- Closes the underside of a microscope's hollow foot, which holds mains wiring, and passes the instrument's weight (about 60 N, at worst on two feet) to the bench.
- Datum: the foot's lower rim is z = 0; the lamp's axis is x = y = 0, with y to the back.
- Foot outline: 178 x 255, corners R7, centred at y = 52.5. It has M3 threaded bosses, flush with the rim, at (±76, -62) and (±76, 167).
- Four rubber feet, 12 across and 6 thick, go under those bosses. The bench is at z = -29.
- Carries a potted 12 V supply, 30 x 60 x 20, with fixing slots 69 apart along y, centred at (-45, 70). Its top may reach z = 17.
- A dimmer wheel, 40 across, turns about (75, -35) between z = -1 and -8 and sticks out at the side.
- The 2.6 W lamp above the datum needs air.
- 2,000 a year.

Mains wiring above it calls for an insulating, flame-retardant part, and 2,000 a year pays for a mould. So it is injection moulded in ABS V0, with a 2.5 mm wall and sides drafted 7 degrees.

Its rim is 1 mm inside the foot's all round, so a small mismatch does not show. At each rubber foot a hollow post runs the full height to the foot's boss. One M3 screw then clamps rubber foot, tray and casting together, and the weight goes straight up the post. At 30 N on about 27 mm² that is only 1 MPa.

Two posts carry the supply. They stand 10.5 mm above the floor, so a 13 mm tapping screw through the supply's 3 mm lug bites 10 mm deep without breaking through underneath.

The right wall is notched for the dimmer wheel, with 0.5 mm below it. Seven slots, 2.5 mm wide, let air in under the lamp.

CAD program (OpenSCAD, mm):

```openscad
// Tray. Here z = 0 is the bench, so the foot's lower rim is at z = 29.

$fn = 96;

FOOT_H = 10;
RUBBER_H = 6;
SEAM_Z = 29;
WALL = 2.5;
BASE_W = 178;
BASE_L = 255;
BASE_Y = 52.5;
TRAY_DRAFT = 7;
FEET = [for (x = [-76, 76], y = [-62, 167]) [x, y]];
DRIVER = [-45, 70];
DRIVER_Z = 23;
DIMMER = [75, -35];
DRIVER_SCREWS = [for (d = [-34.5, 34.5]) [DRIVER[0], DRIVER[1] + d]];
eps = 0.01;

// below and above lengthen the cones along their own slope
module cones(points, z0, z1, d0, d1, below = 0, above = 0) {
    slope = (d1 - d0) / (z1 - z0);
    for (p = points)
        translate([p[0], p[1], z0 - below])
            cylinder(h = z1 - z0 + below + above,
                     d1 = d0 - slope * below,
                     d2 = d1 + slope * above);
}

module tray_body(inset = 0, above = 0) {
    r = 7 - inset;
    h = SEAM_Z - FOOT_H - inset;
    dx = BASE_W / 2 - 1 - inset - r;
    dy = BASE_L / 2 - 1 - inset - r;
    hull()
        for (x = [-dx, dx], y = [-dy, dy])
            translate([x, BASE_Y + y, SEAM_Z - h])
                cylinder(h = h + above,
                         r1 = r - h * tan(TRAY_DRAFT),
                         r2 = r + above * tan(TRAY_DRAFT));
}

module wheel_notch() {
    y = DIMMER[1];
    translate([BASE_W / 2 - 8, 0, 0])
        rotate([90, 0, 90])
            linear_extrude(10)
                polygon([
                    [y + 18.5, 20.5],
                    [y + 19, SEAM_Z],
                    [y + 19, SEAM_Z + eps],
                    [y - 19, SEAM_Z + eps],
                    [y - 19, SEAM_Z],
                    [y - 18.5, 20.5]
                ]);
}

floor = FOOT_H + WALL;

// vents under the lamp
module vents() {
    translate([0, 0, FOOT_H - eps])
        linear_extrude(WALL + 2 * eps)
            for (k = [-3:3])
                hull()
                    for (y = [-18, 18])
                        translate([7 * k, y])
                            circle(d = 2.5);
}

difference() {
    union() {
        difference() {
            tray_body();
            tray_body(WALL, above = eps);
        }
        cones(FEET, floor, SEAM_Z, 7.5, 6.8, below = eps);
        cones(FEET, RUBBER_H, FOOT_H, 11.5, 12, above = eps);
        cones(DRIVER_SCREWS, floor, DRIVER_Z, 7.5, 7.1, below = eps);
    }
    cones(FEET, RUBBER_H, SEAM_Z, 3.9, 3.4, below = eps, above = eps);
    cones(DRIVER_SCREWS, floor - 0.5, DRIVER_Z, 2.6, 2.85, above = eps);
    wheel_notch();
    vents();
}
```
